A servo opens each belly door of the drone through a crank and a lever. This part connects the two; 80 a year.

Datum: the servo shaft, z up, with the door shut.

- The crank's pin hole is 26 mm above the shaft and 3.1 mm in diameter. The crank is 2.5 mm thick.
- The door lever's hole is 71.25 mm below the shaft, 3.2 mm in diameter, in a lever also 2.5 mm thick.
- Crank, lever and the crank's hub all end in one plane. You have the space in front of it.

The three points lie in line when the door is shut, so a push on the door cannot turn the servo. Keep it that way. The crank turns 157° to open the door. A stalled servo gives 92 N with the crank square to the link, and more near dead centre. Both joints must turn freely and never work loose. Rain and grit get in.

The crank's hub ends flush with the crank, so a straight flat link can pass right over the shaft and keep the three points in line. No joggle is needed.

It is laser-cut from 4 mm 6061, 10 mm wide with round ends, and 97.25 mm between centres. As a strut loaded along its middle it would buckle only near 3.8 kN (π² × 69,000 × 53 / 97.25²). But crank and lever push on one face, 3.4 mm off its middle, so it bows sooner. The servo's 92 N grows near dead centre, and the worst case is a door stuck shut. The crank then stalls about 10° from dead centre, with 0.7 kN in the link (2,400 / (19 × sin 10°), where 19 is 26 × 71.25 / 97.25). There it has brought the two pins 0.3 mm closer (19 × (1 − cos 10°)), which is what the link gives under that load, mostly by bowing. The bow raises the bending by 1.3, so the stress is about 130 MPa (700 × 3.4 × 1.3 / 26.7 + 700 / 40), half the yield of 6061-T6. So it will spring back, not buckle.

Both holes are tapped M3 through the full 4 mm, eight turns of thread. The screws are therefore fixed in the link, and the crank and lever turn on them. A lock nut on each screw's far end can be set with a little play, so nothing is clamped and nothing unscrews. With plain holes, the screw itself could turn with each stroke.

The holes are drilled and tapped in a jig, because their spacing sets the dead centre.

The part in CadQuery (millimetres):

```python
"""Door link. With the door shut it lies over the servo's shaft, so a push on the door gives the crank no torque.

Drawn from the door lever's hole, with Y up to the crank's pin and the face toward the crank on z = 0.
"""

import math
import cadquery as cq

DOOR_Z = -171
DOOR_LEVER = 35
DOOR_LEVER_ANGLE = 135
DOOR_SERVO_Z = -75
DOOR_PIN_Z = DOOR_Z + DOOR_LEVER * math.sin(math.radians(DOOR_LEVER_ANGLE))
SERVO_ARM = 26

DOOR_LINK, LINK_THICK = DOOR_SERVO_Z + SERVO_ARM - DOOR_PIN_Z, 4

link = (
    cq.Workplane("XY")
    .center(0, DOOR_LINK / 2)
    .slot2D(DOOR_LINK + 10, 10, 90)
    .pushPoints([(0, -DOOR_LINK / 2), (0, DOOR_LINK / 2)])
    .circle(3 / 2)
    .extrude(LINK_THICK)
)

result = link
```
